A scrubbing cover for the rollers of a pool robot, which also serves as its tyre.
- Two identical pieces wrap one roller and join to each other; two rollers, so 32,000 pieces a year.
- The roller is a tube 56 mm across with two grooves along it, opposite each other, 2.6 mm wide and 1.5 mm deep.
- Pulley flanges 70 mm across stand at each end, 157.5 mm from the middle.
- The roller's axis runs about 48 mm above the floor, and the track lugs beside it reach 41 mm from the axis. The brush must touch the floor and keep the lugs off it.
- 50 rpm, both ways, on tile, plaster or liner in chlorinated water.
- The strip scrubbed must be at least 280 mm wide, and dirt should move toward the middle.
- An owner changes it by hand with the roller in place.

Soft TPE grips wet tile and can be buttoned by hand, so the fastening is moulded in. Ten arrow-headed tabs along one edge push through slots in the lap of the other half. Their heads are 7.8 mm wide, the slots 6.2 mm. The mat is 1.8 mm thick and moulded curled to 55.6 mm, slightly under the tube, so closing the tabs draws it tight. A 2.4 mm key in the tube's groove takes the torque.

Eight rows of fins, 1.4 mm thick, reach 50 mm from the axis and bend about 2 mm on the floor. Slits cut each row into ten lengths, so they follow an uneven floor, but stop 8 mm above the mat and leave a stiff root. The outer fins flare past the flanges, which widens the strip to 325 mm. Between the fins stand rows of tabs skewed 35 degrees, which push dirt inward as the roller turns one way, though outward when it reverses.

The part in FreeCAD (millimetres):

```python
"""Brush. Rows of slit fins, and between them rows of skewed tabs that point to the middle. The arrow-headed tabs of one half button through the lap of the other."""

import math
import FreeCAD as App
import Part
from FreeCAD import Vector

DRAFT = 0.6  # degrees, on the skewed tabs only
FLANGE_R = 35
TUBE_D = 56
BRUSH_KEY = 2.4
BRUSH_BORE, MAT_T = TUBE_D - 0.4, 1.8  # the mat is pulled tight round the tube
BRUSH_R, BRUSH_HALF, BRUSH_ROWS, FIN_T = 50, 156.5, 16, 1.4
FIN_LENGTHS, TAB_PITCH, TAB_W, TAB_SKEW = 10, 15.8, 7, 35
MAT_ROOT, ROW_TURN = BRUSH_BORE / 2 + MAT_T, 360 / BRUSH_ROWS
LAP_ARC, CLOSER_W = 8, 6  # degrees that the mat's halves lap each side of their closing tabs; a tab's neck

ORIGIN, X_AXIS, Z_AXIS = Vector(0, 0, 0), Vector(1, 0, 0), Vector(0, 0, 1)


def slope(height, draft=DRAFT):
    return abs(height) * math.tan(math.radians(draft))


def polygon(points):
    """The closed wire through points."""
    return Part.makePolygon(points + points[:1])


def plate(corners):
    """A plate as thick as a fin, through corners (r, z), centred on the XZ plane."""
    return Part.Face(polygon([Vector(r, -FIN_T / 2, z) for r, z in corners])).extrude(Vector(0, FIN_T, 0))


def tab_section(x, inset=0):
    """The outline of a tab at x, moved inward by inset."""
    half_y, half_z = TAB_W / 2 - inset, FIN_T / 2 + 0.2 - inset
    return polygon([Vector(x, a * half_y, b * half_z) for a, b in ((1, -1), (1, 1), (-1, 1), (-1, -1))])


def sector(r0, r1, start, end, z0, z1):
    """A piece of a ring between two angles."""
    profile = Part.Face(polygon([Vector(r0, 0, z0), Vector(r1, 0, z0), Vector(r1, 0, z1), Vector(r0, 0, z1)]))
    return profile.revolve(ORIGIN, Z_AXIS, end - start).rotated(ORIGIN, Z_AXIS, start)


root, length, lap_in, lap_out = MAT_ROOT, 2 * BRUSH_HALF / FIN_LENGTHS, MAT_ROOT + 0.1, MAT_ROOT + 0.1 + MAT_T
starts, ends = [-BRUSH_HALF + k * length for k in range(FIN_LENGTHS)], (-BRUSH_HALF, BRUSH_HALF)
edge = [point for z in starts[1:] for point in ((BRUSH_R, z - 0.9), (root + 8, z - 0.6), (root + 8, z + 0.6), (BRUSH_R, z + 0.9))]
flare = [(BRUSH_R, BRUSH_HALF + 6), (FLANGE_R, BRUSH_HALF)]
fin = plate([(root - 1, -BRUSH_HALF), *[(r, -z) for r, z in flare[::-1]], *edge, *flare, (root - 1, BRUSH_HALF)])
tab = Part.makeLoft([tab_section(root - 1), tab_section(BRUSH_R - 0.5, slope(BRUSH_R - 0.5 - (root - 1)))], True, True)
tabs = [
    tab.rotated(ORIGIN, X_AXIS, s * TAB_SKEW).translated(Vector(0, 0, s * (k + 0.5) * TAB_PITCH))
    for s in (-1, 1)
    for k in range(round(BRUSH_HALF / TAB_PITCH))
]
arrow = [(root - 1, -CLOSER_W / 2), (lap_out, -CLOSER_W / 2), (lap_out, -CLOSER_W / 2 - 0.9), (lap_out + 6, -2), (BRUSH_R - 0.5, -1.5)]
closer = plate(arrow + [(r, -z) for r, z in arrow[::-1]])

brush = sector(BRUSH_BORE / 2, root, LAP_ARC + 0.5, LAP_ARC + 180, *ends)
fins = [fin.rotated(ORIGIN, Z_AXIS, (k + 0.5) * ROW_TURN) for k in range(BRUSH_ROWS // 2)]
rows = [one.rotated(ORIGIN, Z_AXIS, k * ROW_TURN) for k in range(1, BRUSH_ROWS // 2) for one in tabs]

# the lap with its slots, the closing tabs, and a key for the tube's groove
step = sector(root - 1, lap_in + 1, LAP_ARC + 0.5, ROW_TURN / 2, *ends)
lap = sector(lap_in, lap_out, -LAP_ARC, ROW_TURN / 2, *ends)
slots = [
    Part.makeBox(
        lap_out + 1 - (root - 1), FIN_T + 0.2, CLOSER_W + 0.2,
        Vector(root - 1, -FIN_T / 2 - 0.1, z + length / 2 - CLOSER_W / 2 - 0.1),
    )
    for z in starts
]
closers = [closer.rotated(ORIGIN, Z_AXIS, 180).translated(Vector(0, 0, z + length / 2)) for z in starts]
key = Part.makeBox(BRUSH_KEY, 1.4, 2 * BRUSH_HALF, Vector(-BRUSH_KEY / 2, TUBE_D / 2 - 1.4, -BRUSH_HALF))

brush = brush.multiFuse(fins + rows + [step, lap] + closers + [key])
brush = brush.cut(slots).removeSplitter()

result = brush
Part.show(result)
```
